- One of two stub shafts on which a telescope's frame tilts between the towers of its stand. Four a year.
- Datum: the frame's side face, z = 0, with z outward. The frame has a 25 mm pilot bore 9 mm deep, and four M8 threads on an 84 mm circle at 30, 150, 210 and 330°.
- On one side a toothed sector, 12 mm thick with a 40 mm bore, is clamped by the same four screws.
- Bearing: spherical plain, 30 mm bore, inner ring 32 mm wide from z = 42 to 74. It must slide on by hand, and is held by a KM6 nut (M30 × 1.5, 7 mm thick).
- The tower's block begins at z = 32, with a 49 mm hole.
- Load at the bearing's middle: up to 2.5 kN, from half the telescope's weight and the sector's tooth force. Slow hand tilting only.

The part is round with one axis throughout, so it is turned from bar. Bearing seat and thread are cut in one chucking, so the nut pulls square. Stainless steel keeps the unpainted seat from rusting.

A flange of 100 × 8 mm takes the four screws. Behind it a pilot 8 mm long centres the trunnion on the frame. In front a 40 mm register, 12 mm long, centres the sector. Both trunnions have the register, so one part serves either side.

From z = 20 the shaft is 35 mm, which passes the block's 49 mm hole and gives the bearing a shoulder at z = 42. Stress is highest where this shaft begins: 2,500 N × 38 mm over 4,209 mm³ is 23 MPa.

The seat is 0.02 mm under 30, so the bearing slides on. A 27.5 mm relief lets the threading tool run out and the nut clamp the ring. The thread ends at z = 82.

The part in CadQuery (millimetres):

```python
"""Tilt trunnion."""

import math
import cadquery as cq

CLEARANCE = {3: 3.4, 4: 4.5, 5: 5.5, 6: 6.6, 8: 9, 10: 11}
LEAD_IN = 0.5
SLIP = 0.04
TOWER_X = 428
TILT_BEARING = (30, 55, 32)
TRUNNION_END = 8
TRUNNION_SHOULDER = 35
TILT_FLANGE, TILT_PILOT, TILT_REGISTER, TILT_PCD = (100, 8), (25, 8), 40, 84
TILT_SCREW_ANGLES = (30, 150, 210, 330)
SECTOR_T = 12
FRAME_SIZE = (740, 700)


def polar(radius, angle):
    return radius * math.cos(math.radians(angle)), radius * math.sin(math.radians(angle))


def journal(z, bearing, fit):
    """Half section of a trunnion from its bearing's shoulder at z to its end: seat, relief, M30 x 1.5."""
    d, end = bearing[0], z + bearing[2]
    return [
        (TRUNNION_SHOULDER / 2, z),
        ((d + fit) / 2, z),
        ((d + fit) / 2, end - 2),
        ((d - 2.5) / 2, end - 2),
        ((d - 2.5) / 2, end + 1),
        (d / 2, end + 1),
        (d / 2, end + TRUNNION_END - 1),
        (d / 2 - 1, end + TRUNNION_END),
        (0, end + TRUNNION_END),
    ]


TILT_SCREWS = [polar(TILT_PCD / 2, a) for a in TILT_SCREW_ANGLES]
TILT_SEAT_Z = TOWER_X - TILT_BEARING[2] / 2 - FRAME_SIZE[0] / 2


def make_tilt_trunnion():
    (pilot, deep), (flange, thick) = TILT_PILOT, TILT_FLANGE
    pilot_r = (pilot - SLIP) / 2
    flange_r = flange / 2
    register_r = (TILT_REGISTER - SLIP) / 2
    register_z = thick + SECTOR_T
    profile = [
        (0, -deep),
        (pilot_r - LEAD_IN, -deep),
        (pilot_r, -deep + LEAD_IN),
        (pilot_r, 0),
        (flange_r, 0),
        (flange_r, thick - LEAD_IN),
        (flange_r - LEAD_IN, thick),
        (register_r, thick),
        (register_r, register_z - LEAD_IN),
        (register_r - LEAD_IN, register_z),
        (TRUNNION_SHOULDER / 2, register_z),
        *journal(TILT_SEAT_Z, TILT_BEARING, -SLIP / 2),
    ]
    return (
        cq.Workplane("XZ")
        .polyline(profile)
        .close()
        .revolve(360, (0, 0), (0, 1))
        .copyWorkplane(cq.Workplane("XY", origin=(0, 0, thick)))
        .pushPoints(TILT_SCREWS)
        .hole(CLEARANCE[8], thick)
    )


result = make_tilt_trunnion()
```
